On the inner side of a running robot's thigh, a crank turns behind a round opening 94 mm in diameter, and this cover keeps fingers and stones out while letting air through to the drive. Round the opening's centre the thigh offers a flat face at least 134 mm across with three M3 threads equally spaced on a 104 mm circle; nothing moves within 12 mm behind that face, the other leg may brush past in front, and 100 covers are needed a year.

The cover carries no load beyond a knock, so a disc 2.5 mm thick is enough. At 131 mm in diameter it stays inside the flat face, and its chamfered rim gives the other leg nothing to catch.

Two fans of nine slots let the air through. Each slot is 2.8 mm wide, too narrow for a finger. The slots end within a 38 mm radius, well inside the opening.

So many slots would weaken a flat disc, so a ring and a straight bar stand 3 mm behind it. The bar runs between the two fans. The ring is 92 mm in outside diameter and drops into the 94 mm opening, so it also centres the cover while the screws go in. Both stay clear of the crank.

At 100 a year a mould does not pay. Printed PA12 gives slots and ribs in one step and is tough enough for knocks. The holes are 3.8 mm, to allow for print tolerance.

CAD program (build123d, mm):

```python
"""Crank cover."""

import math
from typing import NamedTuple
from build123d import *

COARSE = {2: 2.6, 2.5: 3.1, 3: 3.8}  # clearance holes in plastics


class Bolts(NamedTuple):
    size: float
    circle: float
    count: int


SHELL = 2.5  # printed covers
CRANK_COVER_SCREWS = Bolts(3, 104, 3)
VENT_PITCH, VENT_W, VENT_TIP, VENT_R = 6.5, 2.8, 10, 38  # two fans of slots
CUT = Mode.SUBTRACT
DOWN = (Align.CENTER, Align.CENTER, Align.MAX)
X, Y, Z = Vector(1, 0, 0), Vector(0, 1, 0), Vector(0, 0, 1)
HERE = Location()


def polar(r, degrees, centre=(0, 0)):
    return centre[0] + r * math.cos(math.radians(degrees)), centre[1] + r * math.sin(math.radians(degrees))


def circle(bolts, at=HERE, start=None):
    first = 180 / bolts.count if start is None else start
    return [at * Pos(*polar(bolts.circle / 2, first + k * 360 / bolts.count)) for k in range(bolts.count)]


def chain(arcs):
    """A face from corners (one point) and arcs (three points), joined by straight lines."""
    edges = []
    for arc, following in zip(arcs, arcs[1:] + arcs[:1]):
        if len(arc) == 3:
            edges.append(Edge.make_three_point_arc(*arc))
        if (following[0] - arc[-1]).length > 1e-6:
            edges.append(Edge.make_line(arc[-1], following[0]))
    return Face(Wire(edges))


def outline(corners):
    """A polygon of (u, v) or (u, v, corner radius)."""
    points, arcs = [Vector(c[0], c[1]) for c in corners], []
    for k, (corner, p) in enumerate(zip(corners, points)):
        if len(corner) == 2:
            arcs.append((p,))
            continue
        a, b = (points[k - 1] - p).normalized(), (points[(k + 1) % len(points)] - p).normalized()
        half = math.acos(a.dot(b)) / 2
        run, rise = corner[2] / math.tan(half), corner[2] / math.sin(half) - corner[2]
        arcs.append((p + a * run, p + (a + b).normalized() * rise, p + b * run))
    return chain(arcs)


def oblong(u0, u1, v0, v1, r=0):
    return outline([(*p, r) if r else p for p in ((u0, v0), (u1, v0), (u1, v1), (u0, v1))])


def disc(d, u=0, v=0):
    return Face(Wire.make_circle(d / 2, Plane((u, v, 0))))


def prism(faces, axis, start, end, mode=Mode.ADD):
    """Extrudes outlines drawn in (y, z) along X, in (x, z) along Y, or in (x, y) along Z."""
    plane = Plane.YZ if axis is X else Plane.XZ if axis is Y else Plane.XY
    laid_out = [Pos(axis * min(start, end)) * (plane * f) for f in (faces if isinstance(faces, list) else [faces])]
    return extrude(laid_out, abs(end - start), dir=axis, mode=mode)


def turned(profile, at=HERE, mode=Mode.ADD):
    """Revolves (diameter, z) corners; a third number chamfers that corner."""
    points, section = [Vector(c[0] / 2, c[1]) for c in profile], []
    for k, (corner, p) in enumerate(zip(profile, points)):
        section += [p + (q - p).normalized() * corner[2] for q in (points[k - 1], points[(k + 1) % len(points)])] if len(corner) == 3 else [p]
    return revolve(at * (Plane.XZ * outline([(p.X, p.Y) for p in section])), Axis.Z.located(at), mode=mode)


def drill(places, d, depth):
    with Locations(*places):
        Cylinder(d / 2, depth, align=DOWN, mode=CUT)


d = 131
screws = CRANK_COVER_SCREWS
turn = -20

slot = lambda u: oblong(u - VENT_W / 2, u + VENT_W / 2, VENT_TIP + abs(u) / 2, math.sqrt(VENT_R ** 2 - u ** 2), VENT_W / 2)
with BuildPart() as cover:
    turned([(0, 0), (d, 0), (d, SHELL, 1.5), (0, SHELL)])
    prism(disc(92) - disc(88) + Rot(0, 0, turn) * oblong(-45, 45, -1, 1), Z, -3, 0)  # ribs
    prism([Rot(0, 0, turn + fan) * slot(VENT_PITCH * k) for fan in (0, 180) for k in range(-4, 5)], Z, 0, SHELL, CUT)
    drill(circle(screws, Pos(0, 0, SHELL), 0), COARSE[3], SHELL)

result = cover.part
```
